A servo rotor's core is a pack of 80 sheets, 40 mm long, that the press locks together stroke by stroke. This is the first sheet of each pack. It must hold to the second sheet, but not to the pack stamped before it.

The second sheet carries five round pegs, 1.51 across and 0.25 high, evenly spaced on a 26.8 circle with the first straight up. The core is pressed on a plain round shaft, 21.04 across. A flat brass ring lies against the free face.

Ten magnets, each 9 wide with parallel sides and an inner face of 16.42 radius, are bonded round the core, the first also straight up. They need locating sideways while the glue sets. The whole pack passes 7.16 N m from the magnets to the shaft and turns at up to 6000 rpm. One a motor, so 30,000 a year.

The sheet has to come off the same strip and die as the other 79, so it is the same M400-50A steel, 0.5 thick.

What sets it apart is the locking. Its five spots are pierced right through at 1.5 instead of being half-sheared. The second sheet's pegs press into these holes with 0.01 of grip. Being only 0.25 high, they stop halfway and leave the free face flat for the brass ring. With no pegs of its own, the sheet has nothing to hold it to the pack before.

The outline is a ring, 32.8 outside and 21 inside, so the shaft presses in 0.04 tight. The holes lie near the middle of its 5.9 mm width.

Ten ribs, 1 wide and 0.6 high, stand between the magnets with about 0.1 to spare on each side. They set the spacing while the glue cures. Each sheet's share of the peak torque is only 7.16 / 80 = 0.09 N m.

The part in FreeCAD (millimetres):

```python
"""Rotor end lamination."""

import FreeCAD as App
import Part
from FreeCAD import Vector
from math import cos, radians, sin

SHEET = 0.5
LOCK_D = 1.5
POLES, CORE_D, CORE_BORE, CORE_RIB_W, CORE_RIB_H, CORE_LOCK_CIRCLE = 10, 32.8, 21, 1, 0.6, 13.4


def polar(r, angle):
    return r * cos(radians(angle)), r * sin(radians(angle))


def around(r, count, start):
    return [polar(r, start + k * 360 / count) for k in range(count)]


CORE_LOCKS = around(CORE_LOCK_CIRCLE, POLES // 2, 90)


def lamination(sheet, locks):
    """One sheet of a pack: its pegs are pressed into the pits of the next; the end sheet is pierced there instead, which parts one pack from the next."""
    holes = [Part.makeCylinder(LOCK_D / 2, SHEET, Vector(x, y, 0)) for x, y in locks]
    return sheet.cut(holes)


def core_sheet():
    """Ring with a small rib between each two magnets"""
    disc = Part.makeCylinder(CORE_D / 2, SHEET)
    rib = Part.makeBox(2 * CORE_RIB_H, CORE_RIB_W, SHEET,
                       Vector(CORE_D / 2 - CORE_RIB_H, -CORE_RIB_W / 2, 0))
    upright = [e for e in rib.Edges if e.BoundBox.ZLength > SHEET / 2]
    rib = rib.makeFillet(SHEET / 2, upright)
    ribs = [rib.rotated(Vector(0, 0, 0), Vector(0, 0, 1), 90 + 180 / POLES + k * 360 / POLES)
            for k in range(POLES)]
    bore = Part.makeCylinder(CORE_BORE / 2, SHEET)
    return disc.multiFuse(ribs).removeSplitter().cut(bore)


result = lamination(core_sheet(), CORE_LOCKS)
Part.show(result)
```
